Where the rod leaves the can of a robot's spring balancer, something must guide it.
- Rod: 48 mm, hard-chromed steel, sliding 221 mm at every swing of the arm.
- Can: a 60 mm bore, 42 mm deep from the nose face, and three M6 threads on a 78 mm circle in that face.
- Side load: about 300 N, from friction in the can's pivots.
- Room: the shoulder of the rod's eye comes within 21 mm of the nose face.
- The rod also runs on a guide bar inside the can, so this guide must not fight that one.
- Replaceable from outside once the eye is off.
- Dusty hall, rare greasing, 1,500 a year.

A slow slide on chrome with little grease suits phosphor bronze, and a flanged sleeve turned from tube does the guiding.

The bore is 48.3 mm. The 0.3 mm of play lets the inner guide bar set the line, so the rod does not bind between two tight guides. Of the piece's 42 mm, a groove for felt takes 4 mm and the lead-ins at the two ends 2 mm. The other 36 mm bear the rod, and 300 N over 48 × 36 mm is only 0.17 MPa, so the load alone should wear it slowly.

Dust is another matter: a plain bore doesn't wipe the rod. It lets grit into the play at every swing, where the grit beds in the bronze and scores the chrome. So the bore has a groove 4 mm wide and 3 mm deep, starting 2 mm in from the outer face, for an oil-soaked felt ring of 4 × 4 mm section. The rod squeezes the felt to about 3.15 mm, so it wipes all round, yet it is too soft to fight the guide bar.

One spot on the rod needs care. The pin that locks the eye's thread sits 1 mm under the chrome in an 8 mm hole, which passes the felt whenever the arm comes upright. Left open, the hole plucks the felt and carries grit in, so the rod's designer is asked to have it filled flush with epoxy once the pin is in.

The barrel is 59.85 mm and reaches 36 mm into the 42 mm bore. It slips in by hand and comes out the same way. Its wall is 5.8 mm.

Outside, a flange of 94 mm takes the three M6 screws. It is 6 mm thick; with the screw heads that makes 12 mm, well short of the eye's shoulder at 21 mm.

The part in CadQuery (millimetres):

```python
"""Guide ring."""

import cadquery as cq

CLEARANCE = {3: 3.4, 4: 4.5, 5: 5.5, 6: 6.6, 8: 9, 10: 11, 12: 13.5, 16: 17.5}
ROD_D = 48

RING_BOLT_CIRCLE, RING_BOLT_COUNT, RING_BOLT_SIZE = 78, 3, 6
RING_SEAT = 60
FELT_GROOVE = (ROD_D + 6.3, 0, 4)  # for an oiled felt ring of 4 x 4 section, which wipes the rod

edge = 1
bore = (ROD_D + 0.3) / 2
seat = (RING_SEAT - 0.15) / 2
flange = 94 / 2
groove, groove_z0, groove_z1 = FELT_GROOVE[0] / 2, FELT_GROOVE[1], FELT_GROOVE[2]

# The half section of a turned piece, with a lead-in at each end.
section = [
    (seat - edge, -36),
    (seat, -36 + edge),
    (seat, 0),
    (flange, 0),
    (flange, 6 - edge),
    (flange - edge, 6),
    (bore + edge, 6),
    (bore, 6 - edge),
    (bore, groove_z1),
    (groove, groove_z1),
    (groove, groove_z0),
    (bore, groove_z0),
    (bore, -36 + edge),
    (bore + edge, -36),
]

piece = cq.Workplane("XZ").polyline(section).close().revolve(360, (0, 0), (0, 1))

# screws
piece = (
    piece.faces(">Z")
    .workplane(origin=(0, 0, 6))
    .polarArray(RING_BOLT_CIRCLE / 2, 180 / RING_BOLT_COUNT, 360, RING_BOLT_COUNT)
    .hole(CLEARANCE[RING_BOLT_SIZE])
)

result = piece
```
